Fourteen of these close the opening of a manual iris, which makes 70,000 a year. Taking the optical axis as datum, each blade turns on a pin below it at 19.9 mm radius; a second pin, above it, is driven round by a ring and at full opening stands at 20.8 mm radius, 134 degrees counter-clockwise from the first. Fully open, the blade must clear a 34 mm light path. It then swings 48 degrees inward to leave a 1.5 mm hole, always inside a chamber of 23 mm radius and 0.7 mm depth, where up to six blades overlap at full opening and slide on each other dry. The pins have a 1.42 mm shoulder and a 0.95 mm tail, which is spread into a head 0.05 mm high; loads are only friction, but the blades must bend past each other and spring flat again.

Six overlapping blades in 0.7 mm, bending at every stroke, call for thin hard spring steel. At 0.05 mm the stack takes 0.3 mm and leaves the rest for weaving. At 70,000 a year a die pays: it dimples and pierces both ends, then blanks the outline.

The inner edge is an arc of 17 mm radius, so that it lies on the 34 mm light path when open. The blade is 5.8 mm wide, which puts its outer edge at 22.8 mm, 0.2 mm inside the chamber.

The pivot end is round. The drive end is cut flat, because a full round would reach 23.4 mm radius at the smallest opening and strike the wall.

Each rivet hole lies in a dimple 0.06 mm deep, pressed toward its pin. The 0.05 mm head then sits under the face on which the next blade slides.

The part in CadQuery (millimetres):

```python
"""Blade."""

import math

import cadquery as cq

FULL_APERTURE = 34
PIVOT_R = 19.9  # circle of the pivot holes
BLADE_T = 0.05
BLADE_W = 2 * PIVOT_R - FULL_APERTURE
BLADE_SPAN, DRIVE_R = 134, 20.8  # place of the drive pin at full aperture
NOSE_X, NOSE_CORNER = 16, 0.3  # a flat on the nose clears the chamber's wall
DIMPLE_D, DIMPLE_H = 1.3, 0.06  # sinks each rivet head under the face that the other blades slide on
TAIL_D = 0.95


def polar(r, angle):
    return cq.Vector(r * math.cos(math.radians(angle)), r * math.sin(math.radians(angle)), 0)


DRIVE = polar(DRIVE_R, BLADE_SPAN)
DIMPLES = [  # on the face opposite each pin, z toward the pin
    (cq.Vector(PIVOT_R, 0, BLADE_T), cq.Vector(0, 0, -1)),
    (DRIVE, cq.Vector(0, 0, 1)),
]


def blade_blank():
    """A round-ended arc about the origin; its inner edge is the aperture's."""
    inner, outer = PIVOT_R - BLADE_W / 2, PIVOT_R + BLADE_W / 2
    tip = polar(PIVOT_R, BLADE_SPAN) + polar(BLADE_W / 2, BLADE_SPAN + 90)
    blank = (
        cq.Workplane("XY")
        .moveTo(inner, 0)
        .threePointArc((PIVOT_R, -BLADE_W / 2), (outer, 0))
        .threePointArc(polar(outer, BLADE_SPAN / 2), polar(outer, BLADE_SPAN))
        .threePointArc(tip, polar(inner, BLADE_SPAN))
        .threePointArc(polar(inner, BLADE_SPAN / 2), (inner, 0))
        .close()
        .extrude(BLADE_T)
    )
    beyond_nose = cq.Workplane("XY", origin=(-NOSE_X - BLADE_W, 0, 0)).box(
        BLADE_W, 2 * PIVOT_R, BLADE_T, centered=False
    )
    return blank.cut(beyond_nose).edges("|Z").edges("<X").fillet(NOSE_CORNER)


def dimple_cone(base, direction):
    return cq.Workplane(
        obj=cq.Solid.makeCone(DIMPLE_D / 2 + DIMPLE_H, DIMPLE_D / 2, DIMPLE_H, base, direction)
    )


blade = blade_blank()
for base, direction in DIMPLES:
    blade = blade.union(dimple_cone(base + direction * BLADE_T, direction))
    blade = blade.cut(dimple_cone(base, direction))

tail_holes = (
    cq.Workplane("XY")
    .pushPoints([(base.x, base.y) for base, _ in DIMPLES])
    .circle(TAIL_D / 2)
    .extrude(1, both=True)
)

result = blade.cut(tail_holes)
```
